- Carries the four bristle tufts of a robot cleaner's side brush, which sweeps dirt inward from the wall.
- Datum: the tip of the drive shaft, which points down, 18 mm above the floor.
- Shaft: a square of 5.4 mm at the tip and 5.6 mm at the root, 8.7 mm long, with a 1.75 mm hole up its middle for a 2.2 mm tapping screw.
- The shaft stands in a round socket 26 mm wide. Its mouth is 4 mm above the tip and its roof 9 mm above.
- Tufts: bought, in 2.5 mm ferrules, a quarter turn apart. The ferrules lie level, 0.5 mm above the tip; the bristles bend down 18.5 mm from the axis and end 70 mm from it.
- 150 rpm at 0.03 N m; 0.12 N m in a jam, perhaps on one tuft.
- Hair, grit and knocks from furniture legs.
- 30,000 a year; owners replace it with a screwdriver.

Knocks and jams call for a tough plastic, so the hub is nylon, injected round the four ferrules. No glue or clamp is needed.

Each tuft sits in a round arm 5 mm thick that ends 17 mm from the axis, just short of the bend, and grips 6.5 mm of ferrule. A jam on one tuft is 0.12 N m / 70 mm = 1.7 N at the tip. At the arm's root that makes 102 N mm on 11.5 mm³, or 9 MPa.

A neck rises into the socket round a square hole 8 mm deep. The hole tapers with the shaft, so the gap is 0.1 mm per side all the way. The neck is only 0.6 mm thick at the square's corners, which is its weak place.

A 2 mm floor under the square takes the screw. A ring is cored out of the 21 mm body from above to keep the walls even.

The part in CadQuery (millimetres):

```python
"""Side brush hub, the way up it is fitted. It turns about the z axis; z = 0 is the floor, and the shaft's tip is at z = 18."""

import math
import cadquery as cq

DRAFT = 0.6
SIDES = (1, -1)  # both ways along an axis
SMALL = (5, 1.75, 2.5)
PLAY = 0.2
BRUSH_ROOF = 27
BRUSH_ARM_Z = 18.5
SQUARE = 5.6

SQUARE_END = BRUSH_ARM_Z - 0.5
TUFT_D = 2.5
TUFT_SEAT = 10.5
ARM_END = 17

z = BRUSH_ARM_Z
hub = (
    cq.Workplane("XZ")
    .polyline([
        (0, z - 2.5),
        (9.5, z - 2.5),
        (10.5, z),
        (10.3, z + 2.5),
        (4.8, z + 2.5),
        (4.7, BRUSH_ROOF - 1),
        (0, BRUSH_ROOF - 1),
    ])
    .close()
    .revolve(360, (0, 0), (0, 1))
    .faces("<Z").edges().fillet(1.5)
)

# the round arms, without draft
for plane in ("YZ", "XZ"):
    arm = (
        cq.Workplane(plane, origin=(0, 0, z))
        .workplane(offset=-ARM_END)
        .circle(5 / 2)
        .extrude(2 * ARM_END)
    )
    hub = hub.union(arm)

# the ring-shaped pocket, narrowing downwards by the draft
lean = 3.2 * math.tan(math.radians(DRAFT))
ring = (
    cq.Workplane("XZ")
    .polyline([
        (9.7 / 2, z + 2.5),
        (17.4 / 2, z + 2.5),
        (17.4 / 2 - lean, z - 0.7),
        (9.7 / 2 + lean, z - 0.7),
    ])
    .close()
    .revolve(360, (0, 0), (0, 1))
)
hub = hub.cut(ring)

# the square for the shaft, and the screw hole below it
square = (
    cq.Workplane("XY", origin=(0, 0, BRUSH_ROOF - 1))
    .rect(SQUARE + PLAY, SQUARE + PLAY)
    .extrude(SQUARE_END - (BRUSH_ROOF - 1), taper=DRAFT)
)
screw = (
    cq.Workplane("XY", origin=(0, 0, z - 2.5))
    .circle(SMALL[2] / 2)
    .extrude(SQUARE_END - (z - 2.5))
)
hub = hub.cut(square).cut(screw)

# the tuft holes in the arms' ends
for plane in ("YZ", "XZ"):
    for side in SIDES:
        tuft = (
            cq.Workplane(plane, origin=(0, 0, z))
            .workplane(offset=side * TUFT_SEAT)
            .circle(TUFT_D / 2)
            .extrude(side * (ARM_END - TUFT_SEAT))
        )
        hub = hub.cut(tuft)

result = hub
```
